Two mirrors steer a metal printer's laser beam through a lens. This part holds mirrors, lens and collimator in line. Origin: lens axis, on top of the stand.

- Stand: 116 mm square, bore 92 mm.
- Lens, from below: thread M85 × 1, 7 mm long.
- Collimator: flange face at x = 58, y = 16, z = 30 mm; spigot 25 × 3 mm, four M4 on 44 mm. The beam, up to 10 mm wide, runs toward −x.
- First mirror: centre (0, 16, 30), upright axis, motor above. Second: centre (0, 0, 30), axis along x, motor toward −x. Each is 15 mm wide and 20 mm long.
- Mirror motors: 22 mm across, 18 to 54 mm from the mirror's centre; flange 43 × 25 mm, seated at 34 mm, two M3 34 mm apart.
- The head lifts out upward, through an opening that ends at y = 67 mm, and must return to its place.
- 60 a year.

Any error between mirrors, lens and collimator moves the spot on the bed. With all seats in one aluminium block, their positions come from machining. Only each mirror's zero angle is left to set: the motor can turn in its round bore by the play of its M3 screws, 0.2 mm in 3.4 mm flange holes 17 mm off the axis. That is 0.67° either way, which turns the beam 1.35° and, through the 254 mm lens, moves the spot 6 mm. With the screws tight, a test mark made on the bed with the chamber shut shows this error, and the zero in the scan card is shifted by it.

The block is 116 mm square like its stand, and so passes the opening with 9 mm to spare at the back. It is 64 mm high: the first motor's flange then sits on the top face, 34 mm above the beam. The second motor's flange lies in a pocket 24 mm deep, so that this motor ends 4 mm inside the block's side.

The 22 mm motor bores also let the 15 mm mirrors through. Inside, a 56 mm chamber leaves 4.5 mm beyond the first mirror's reach of 23.5 mm. The beam enters by a 16 mm bore.

Two dowel holes, 104 mm apart, bring the head back to its place, and four long M5 screws hold it. The block is milled from four sides; the lens thread is cut on the lathe.

The model, in build123d:

```python
"""Scanner block."""

import math
from typing import NamedTuple
from build123d import *

X, Y, Z = Vector(1, 0, 0), Vector(0, 1, 0), Vector(0, 0, 1)
ADD, CUT = Mode.ADD, Mode.SUBTRACT


class Bolts(NamedTuple):
    """A screwed joint: its screws, their places on the joint face, the way they go in, and the length they clamp."""
    kind: str
    d: float
    length: float
    points: list
    way: Vector
    grip: float


def circle(diameter, count, start=0):
    """Places (u, v) evenly round a bolt circle."""
    turns = [math.radians(start + 360 * k / count) for k in range(count)]
    return [(diameter / 2 * math.cos(a), diameter / 2 * math.sin(a)) for a in turns]


def span(size, middle=0):
    return middle - size / 2, middle + size / 2


def length_of(ends):
    return ends[1] - ends[0]


CAP = "Cap screw"
SUNK = "Countersunk screw"
PITCH = {3: 0.5, 4: 0.7, 5: 0.8, 6: 1, 8: 1.25, 16: 2}
CLEARANCE = {3: 3.4, 4: 4.5, 5: 5.5, 6: 6.6, 8: 9}
CAP_HEAD = {3: 5.5, 4: 7, 5: 8.5, 6: 10, 8: 13}
SLIP = 0.03
SCANNER_SIDE = 116
SCANNER = 64
BEAM_LEVEL = 30
MIRROR_GAP = 16
GALVO_SEAT = 34
LENS_THREAD = (85, 1)
LENS_SEAT = 10
MIRROR_ROOM = 56
GALVO_BODY, BEAM_BORE, COLLIMATOR_SPIGOT = 22, 16, 25
STAND_DOWEL = 5
SCANNER_DOWELS = [(0, y, 0) for y in span(104)]
SCANNER_BOLTS = Bolts(CAP, 5, 70, [(x, y, 0) for x in span(60) for y in span(102)], -Z, 58)
GALVO_BOLTS = Bolts(CAP, 3, 10, [(x, 0, GALVO_SEAT) for x in span(34)], -Z, 4)
COLLIMATOR_BOLTS = Bolts(CAP, 4, 12, [(x, y, 0) for x, y in circle(44, 4, 45)], -Z, 6)


def pose(at=(0, 0, 0), z=Z, x=None):
    """A place whose z axis points along z."""
    return Location(Plane(origin=at, z_dir=z, x_dir=x if x is not None else Y if abs(z.X) > 0.9 else X))


def shifted(points, by):
    return [Vector(p) + by for p in points]


def across(axis, level):
    """The sketch plane square to an axis. Its coordinates are y, z for "x"; x, z for "y"; x, y for "z"."""
    return {"x": Plane.YZ.offset(level), "y": Plane.XZ.offset(-level), "z": Plane.XY.offset(level)}[axis]


def outline_on(plane, corners):
    """A polygon of corners (u, v) or (u, v, radius)."""
    with BuildSketch(plane) as sketch:
        Polygon(*[c[:2] for c in corners], align=None)
        for u, v, radius in (c for c in corners if len(c) == 3 and c[2]):
            fillet(sketch.vertices().sort_by_distance((u, v, 0))[0], radius)
    return sketch.sketch


def oblong(u, v, r=0):
    return [(u[0], v[0], r), (u[1], v[0], r), (u[1], v[1], r), (u[0], v[1], r)]


def prism(axis, ends, corners, mode=ADD):
    """Extrudes an outline between two levels of an axis."""
    extrude(outline_on(across(axis, ends[0]), corners), length_of(ends), dir={"x": X, "y": Y, "z": Z}[axis], mode=mode)


def boss(d, points, way, length, mode=ADD):
    with Locations(*[pose(p, way) for p in points]):
        Cylinder(d / 2, length, align=(Align.CENTER, Align.CENTER, Align.MIN), mode=mode)


def holes(d, points, way, depth):
    boss(d, points, way, depth, CUT)


def bored(d, points, way, depth, lead=0.5, angle=45):
    """Seats with a lead-in."""
    holes(d, points, way, depth)
    with Locations(*[pose(p, way) for p in points]):
        Cone(d / 2 + lead * math.tan(math.radians(angle)), d / 2, lead, align=(Align.CENTER, Align.CENTER, Align.MIN), mode=CUT)


def disc(d, z, mode=ADD):
    """A cylinder on the z axis."""
    boss(d, [(0, 0, z[0])], Z, length_of(z), mode)


def tapped(bolts, at=Location(), depth=None):
    """The tapped holes of a joint, three pitches deeper than its screws reach."""
    with Locations(*[at * pose(p, bolts.way) for p in bolts.points]):
        Cylinder(bolts.d / 2, depth or math.ceil(bolts.length - bolts.grip + 3 * PITCH[bolts.d]),
                 align=(Align.CENTER, Align.CENTER, Align.MIN), mode=CUT)


def cleared(bolts, counterbore=0):
    """The clearance holes of a joint, with their countersinks or counterbores."""
    heads = shifted(bolts.points, bolts.way * -bolts.grip)
    holes(CLEARANCE[bolts.d], heads, bolts.way, bolts.grip)
    if bolts.kind == SUNK:
        with Locations(*[pose(p, bolts.way) for p in heads]):
            Cone(1.12 * bolts.d, bolts.d / 2, 0.62 * bolts.d, align=(Align.CENTER, Align.CENTER, Align.MIN), mode=CUT)
    if counterbore:
        holes(CAP_HEAD[bolts.d] + 1, heads, -bolts.way, counterbore)


GALVO_SEATS = [pose((0, MIRROR_GAP, BEAM_LEVEL)), pose((0, 0, BEAM_LEVEL), -X, Y)]


def way_of(at, way):
    return (at * Pos(way)).position - at.position


half = SCANNER_SIDE / 2
with BuildPart() as part:
    prism("z", (0, SCANNER), oblong(span(SCANNER_SIDE), span(SCANNER_SIDE), 6))
    disc(LENS_THREAD[0], (0, LENS_SEAT), CUT)  # M85 x 1
    disc(LENS_THREAD[0] + 0.5, (LENS_SEAT - 2, LENS_SEAT), CUT)  # its relief
    disc(MIRROR_ROOM, (0, BEAM_LEVEL + 18), CUT)
    bored(STAND_DOWEL + SLIP, SCANNER_DOWELS, Z, 10)
    prism("x", (-half, -GALVO_SEAT), oblong(span(48), span(28, BEAM_LEVEL), 8), CUT)
    for seat in GALVO_SEATS:
        holes(GALVO_BODY, [seat.position], way_of(seat, Z), GALVO_SEAT)
        tapped(GALVO_BOLTS, seat)
    holes(BEAM_BORE, [(half, MIRROR_GAP, BEAM_LEVEL)], -X, half)
    bored(COLLIMATOR_SPIGOT, [(half, MIRROR_GAP, BEAM_LEVEL)], -X, 4)
    tapped(COLLIMATOR_BOLTS, pose((half, MIRROR_GAP, BEAM_LEVEL), X))
    cleared(SCANNER_BOLTS, 6)

result = part.part
```
